This part joins a small three-jaw air gripper to a robot wrist and covers the rear of its linkage; 500 are needed a year, for dry indoor use, and it carries a 0.3 kg payload and the 0.33 kg gripper. Measured from the wrist's round 50 mm face, with angles from the first jaw, the wrist offers a 20 mm spigot 1.2 mm high and, on a 36 mm circle, M5 screws at 0, 120 and 240 degrees and 3 mm dowels standing 3.5 mm out at 30 and 210. The front body begins at 15.5 mm, with a central 22 mm bore 1.8 mm deep and, again on a 36 mm circle, M4 threads at 60, 180 and 300 degrees and a 3 mm dowel standing 5 mm out at 90; between the two, a 14.5 mm rod head moves back to 7.4 mm, and three jaw tails 5 mm wide, at 0, 120 and 240 degrees, dip to 10.9 mm near the axis and cross the 15.5 mm plane as far out as 18 mm.

The loads are light, so the interfaces and the moving linkage set the shape. I turn it from 6061-T6 bar for low mass, mill the pockets and holes, and anodise it.

The wrist side has a 20 mm recess 1.5 mm deep, M5 threads 7.5 mm deep and two reamed dowel holes. A slot 3.3 mm wide and 0.8 mm deep runs from the recess to the rim. The M4 screws pass through from this side, with their heads sunk in 8 mm counterbores 6.5 mm deep, clear of the wrist.

On the front, a 21.96 mm pilot 1.5 mm high centres the other body. The dowel hole is 0.1 mm oversize because the dowel only sets the angle.

An 18 mm bore down to 6.5 mm clears the rod head by 0.9 mm. Three pockets 4.5 mm deep reach out to 20 mm for the tails. They lie over the M5 holes, and 1.1 mm of metal remains between each drill point and the pocket above it.

CAD program (CadQuery, mm):

```python
"""Rear body."""

import math
import cadquery as cq

JAWS = 3
SECTOR = 360 / JAWS
JAW_ANGLES = [k * SECTOR for k in range(JAWS)]
SCREW_ANGLES = [a + SECTOR / 2 for a in JAW_ANGLES]
EDGE = 0.2  # broken edge
LEAD = 0.3  # lead-in of seats and holes
DRILL_POINT = 140
PITCH = {3: 0.5, 4: 0.7, 5: 0.8}
BODY_D = 50
SEAM_S = 15.5
NOTCH_W, NOTCH_DEPTH, NOTCH_ANGLE = 3.3, 0.8, 103
PILOT_D = 22
PILOT_L = 1.5
PILOT_PLAY = 0.04
BOLT_CIRCLE_D = 36
BODY_SCREW_CLEAR_D, COUNTERBORE_D, COUNTERBORE_DEPTH = 4.5, 8, 6.5
DOWEL_D, DOWEL_L, DOWEL_ANGLE, DOWEL_SLIP, DOWEL_SPARE = 3, 10, 90, 0.1, 0.5  # the dowel only clocks
HEAD_ROOM_FROM_S = 6.5
TAIL_ROOM_D = 18
TAIL_SLOT_W, TAIL_SLOT_R, TAIL_SLOT_DEPTH = 6, 20, 4.5
TAIL_SLOT_CORNER = 2.5
MOUNT_D, MOUNT_TAP = 5, 7.5
MOUNT_DOWEL_ANGLES, MOUNT_DOWEL_DEPTH = (30, 210), 4
CENTRING_D, CENTRING_DEPTH = 20, 1.5


def polar(r, angle):
    return r * math.cos(math.radians(angle)), r * math.sin(math.radians(angle))


def point_length(d):
    return d / 2 / math.tan(math.radians(DRILL_POINT / 2))


def tap_drill(d, depth):
    """Diameter and depth of the drilling under a blind thread."""
    return d - PITCH[d], depth + 2 * PITCH[d]


def ream_drill(d, depth):
    """Diameter and depth of the drilling under a reamed hole."""
    return round(d) - 0.2, depth + 0.8


def turned(half_section):
    """A solid of revolution about Z from (r, z) corners."""
    return cq.Workplane("XZ").polyline(half_section).close().revolve(360, (0, 0, 0), (0, 1, 0))


def sized_hole(d, depth, drill_d, drill_depth, sink):
    return turned([(0, 0), (d / 2 + sink, 0), (d / 2, -sink), (d / 2, -depth), (drill_d / 2, -depth),
                   (drill_d / 2, -drill_depth), (0, -drill_depth - point_length(drill_d))])


def tapped_hole(d, depth):
    return sized_hole(d, depth, *tap_drill(d, depth), EDGE)


def reamed_hole(d, depth):
    return sized_hole(d, depth, *ream_drill(d, depth), LEAD)


def on_circle(tool, d, angles, z, rearward=False):
    """Copies of a tool on a circle, with its Z pointing out of a front or a rear face."""
    if rearward:
        tool = tool.rotate((0, 0, 0), (1, 0, 0), 180)
    return cq.Workplane("XY").newObject([tool.translate((*polar(d / 2, a), z)).val() for a in angles])


r, pilot, room, centring = BODY_D / 2, (PILOT_D - PILOT_PLAY) / 2, TAIL_ROOM_D / 2, CENTRING_D / 2
top = SEAM_S + PILOT_L
mount_thread = tapped_hole(MOUNT_D, MOUNT_TAP)
mount_dowel = reamed_hole(DOWEL_D, MOUNT_DOWEL_DEPTH)
body_dowel = reamed_hole(DOWEL_D + DOWEL_SLIP, DOWEL_L / 2 + DOWEL_SPARE)
body_screw = turned([(0, 0), (COUNTERBORE_D / 2 + LEAD, 0), (COUNTERBORE_D / 2, -LEAD),
                     (COUNTERBORE_D / 2, -COUNTERBORE_DEPTH), (BODY_SCREW_CLEAR_D / 2, -COUNTERBORE_DEPTH),
                     (BODY_SCREW_CLEAR_D / 2, -top), (0, -top)])

body = turned([(0, CENTRING_DEPTH), (centring, CENTRING_DEPTH), (centring, LEAD), (centring + LEAD, 0),
               (r - LEAD, 0), (r, LEAD), (r, SEAM_S - EDGE), (r - EDGE, SEAM_S), (pilot, SEAM_S),
               (pilot, top - LEAD), (pilot - LEAD, top), (room + LEAD, top), (room, top - LEAD),
               (room, HEAD_ROOM_FROM_S), (0, HEAD_ROOM_FROM_S)])

# Pockets for the jaws' tails
tail_slot = (
    cq.Workplane("XY", origin=(TAIL_SLOT_R / 2, 0, SEAM_S - TAIL_SLOT_DEPTH))
    .box(TAIL_SLOT_R, TAIL_SLOT_W, TAIL_SLOT_DEPTH + PILOT_L, centered=(True, True, False))
    .edges("|Z")
    .fillet(TAIL_SLOT_CORNER)
)
for angle in JAW_ANGLES:
    body = body.cut(tail_slot.rotate((0, 0, 0), (0, 0, 1), angle))

# Locating slot from the rim to the centring recess
notch = (
    cq.Workplane("XY", origin=(r / 2, 0, 0))
    .box(r + NOTCH_W, NOTCH_W, NOTCH_DEPTH, centered=(True, True, False))
    .rotate((0, 0, 0), (0, 0, 1), NOTCH_ANGLE)
)

result = (
    body.cut(notch)
    .cut(on_circle(body_screw, BOLT_CIRCLE_D, SCREW_ANGLES, 0, rearward=True))
    .cut(on_circle(mount_thread, BOLT_CIRCLE_D, JAW_ANGLES, 0, rearward=True))
    .cut(on_circle(mount_dowel, BOLT_CIRCLE_D, MOUNT_DOWEL_ANGLES, 0, rearward=True))
    .cut(on_circle(body_dowel, BOLT_CIRCLE_D, [DOWEL_ANGLE], SEAM_S))
)
```
